Between the lid and tub of an outdoor robot's housing runs a groove that must be closed against hose water. It is 4.3 mm wide, opens downward in the lid, and is closed by the tub's flat tongue to a height of 2.8 mm. Its centreline is a rounded rectangle of 424.2 x 196.2 mm, with corner radii of 34.1 mm at the front and 24.1 mm at the rear. The seal is laid in the upturned lid and must not fall out when the lid is turned over; the lid comes off again for repairs. We need 30,000 a year.

A cord of 3.5 mm in a height of 2.8 mm is squeezed by a fifth, enough to follow small waves in moulded faces. Its section is 9.6 mm² against 12 mm² of groove, so the rubber has somewhere to go.

I mould it as an endless ring in its final shape: there is no joint to leak, and the corners lie without strain. Silicone keeps its spring through heat, frost and repeated opening.

The plain cord would be 0.8 mm loose in the groove and drop out. Twenty-four cross nibs, about 50 mm apart and 4.9 mm long, wedge by 0.3 mm on each side. They are 1.8 mm thick, less than the closed height, so the tongue does not crush them.

The model, in CadQuery:

```python
"""Lid seal."""

import cadquery as cq

TUB_WALL, TUB_FRONT, TUB_REAR, TUB_HALF = 3.8, -306, 122, 100
TUB_PLAN = [(TUB_FRONT, TUB_HALF, 36), (TUB_REAR, TUB_HALF, 26)]
SEAL_CORD = 3.5
SEAL_NIBS, SEAL_NIB_D, SEAL_NIB_L = 24, 1.8, 4.9  # cross nibs wedge the cord in the lid's groove


def plan(half, grow=0.0):
    """A level outline with rounded corners, from the right half of a rectangle, grown all round."""
    (front, side, front_r), (rear, _, rear_r) = half
    front, rear, side = front - grow, rear + grow, side + grow
    front_r, rear_r = front_r + grow, rear_r + grow
    return (
        cq.Workplane("XY")
        .moveTo(front, side - front_r)
        .lineTo(front, front_r - side)
        .tangentArcPoint((front + front_r, -side), relative=False)
        .lineTo(rear - rear_r, -side)
        .tangentArcPoint((rear, rear_r - side), relative=False)
        .lineTo(rear, side - rear_r)
        .tangentArcPoint((rear - rear_r, side), relative=False)
        .lineTo(front + front_r, side)
        .tangentArcPoint((front, side - front_r), relative=False)
        .wire()
        .val()
    )


path = plan(TUB_PLAN, grow=-TUB_WALL / 2)
seal = (
    cq.Workplane(cq.Plane(path.positionAt(0), xDir=(0, 0, 1), normal=path.tangentAt(0)))
    .circle(SEAL_CORD / 2)
    .sweep(path, transition="transformed")
)
for k in range(SEAL_NIBS):
    t = (k + 0.5) / SEAL_NIBS
    across = path.tangentAt(t).cross(cq.Vector(0, 0, 1))
    nib = (
        cq.Workplane(cq.Plane(path.positionAt(t), xDir=(0, 0, 1), normal=across))
        .circle(SEAL_NIB_D / 2)
        .extrude(SEAL_NIB_L / 2, both=True)
    )
    seal = seal.union(nib)

result = seal
```
